Behind the clear dome of an underwater ROV, this part holds an 18 g camera and tilts it 50° up and down, in dry air, 40 a year. From the dome's centre, with x forward, y left along the tilt axis and z up, a servo ends at y = 5, its 8 x 5.6 mm horn lies at y = 6.5 to 9, centred at x = 1.2, with an M2 screw along the axis, and a fixed 3 mm pin reaches from an arm at y = -22.5 to -19.5. The camera's board is 34 x 36 mm with 2.2 mm tapping screws at (y, z) = (-14, 14) and (14, -14) and a lens 21 mm ahead of its back; the dome is 33.5 mm in radius inside, the bore behind it 32 mm, and a key must reach screws behind at y = 0, z = ±14.

Loads are tiny and the shape is awkward, so I print it in PA12 powder as one piece.

A frame of 44 x 48 mm stands just ahead of the tilt axis, with a 35 x 37 mm pocket that locates the board. Its corners round off at 8 mm, so the farthest point is 31.1 mm from the centre and turns inside both the dome and the bore at any angle. The tightest place is where the bore begins, 3.5 mm behind the centre: there that point passes 30.9 mm from the bore's axis and clears the bore by 1.1 mm. Corners of 6 mm would put it 31.9 mm from the centre and leave only 0.3 mm there. A PA12 powder print can stray by as much, and the pin adds 0.1 mm of play, so such a frame could rub or jam.

Two cheeks reach back to the axis. One is 5.4 mm thick, with a pocket 0.4 mm larger than the servo's horn, so the horn's shape carries the torque and the M2 screw only holds it in. The other is 3 mm thick and turns on the pin in a 3.2 mm hole, 0.5 mm from the fixed arm.

The board's screws bite into small bosses behind the frame. A slot 7 mm wide and 35 mm high through the middle lets the key pass to both hidden screws, and also takes the camera's leads.

CAD program (CadQuery, mm):

```python
"""Camera cradle."""

import cadquery as cq

CLEAR = {2: 2.4, 3: 3.4, 4: 4.5, 5: 5.5, 6: 6.6}
POD_BOLTS = 14
CRADLE_X = 6
CRADLE_FRONT = 10
CAMERA_SCREWS = [(-14, 14), (14, -14)]
HORN, HORN_OFF, HORN_PLAY = (8, 5.6), 1.2, 0.4  # the servo's horn, cut short


def cradle(face, screws):
    """A plate before the tilt axis, on one cheek for the servo's horn and one for the pivot pin."""
    cheek = (
        cq.Sketch()
        .polygon([(CRADLE_X + 1, 5), (-4.5, 4.5), (-4.5, -4.5), (CRADLE_X + 1, -5), (CRADLE_X + 1, 5)])
        .vertices("<X")
        .fillet(4)
        .reset()
    )
    horn_cheek = cq.Workplane("XZ", origin=(0, 11, 0)).placeSketch(cheek).extrude(5.4)
    pin_cheek = cq.Workplane("XZ", origin=(0, -19, 0)).placeSketch(cheek).extrude(3)

    horn = (
        cq.Workplane("XZ", origin=(HORN_OFF, 5.6, 0))
        .slot2D(*[size + HORN_PLAY for size in HORN])
        .extrude(-3.4)
    )
    horn_screw = cq.Workplane("XZ", origin=(0, 5.6, 0)).circle(CLEAR[2] / 2).extrude(-6)
    pin = cq.Workplane("XZ", origin=(0, -20.5, 0)).circle(1.6).extrude(2, both=True)

    posts = (
        cq.Workplane("YZ", origin=(CRADLE_X + 1.5, 0, 0))
        .pushPoints(screws)
        .circle(2.5)
        .extrude(-5)
    )
    pilots = (
        cq.Workplane("YZ", origin=(CRADLE_X + 1.5, 0, 0))
        .pushPoints(screws)
        .circle(0.85)
        .extrude(-5)
    )
    # the way of the lead, and of a key to the chassis screws
    way = cq.Workplane("XY", origin=(CRADLE_X, 0, 0)).box(10, 7, 2 * POD_BOLTS + 7)

    return (
        face.union(horn_cheek)
        .union(pin_cheek)
        .cut(horn)
        .cut(horn_screw)
        .cut(pin)
        .union(posts)
        .cut(pilots)
        .cut(way)
    )


pocket = (
    cq.Workplane("YZ", origin=(CRADLE_X + 1.5, 0, 0))
    .rect(35, 37)
    .extrude(5)
    .edges("|X")
    .fillet(1)
)
frame = (
    cq.Workplane("YZ", origin=(CRADLE_X, 0, 0))
    .rect(44, 48)
    .extrude(CRADLE_FRONT - CRADLE_X + 0.5)
    .edges("|X")
    .fillet(8)  # these corners clear the bore by 1.1 as the cradle tilts
    .cut(pocket)
)

result = cradle(frame, CAMERA_SCREWS)
```
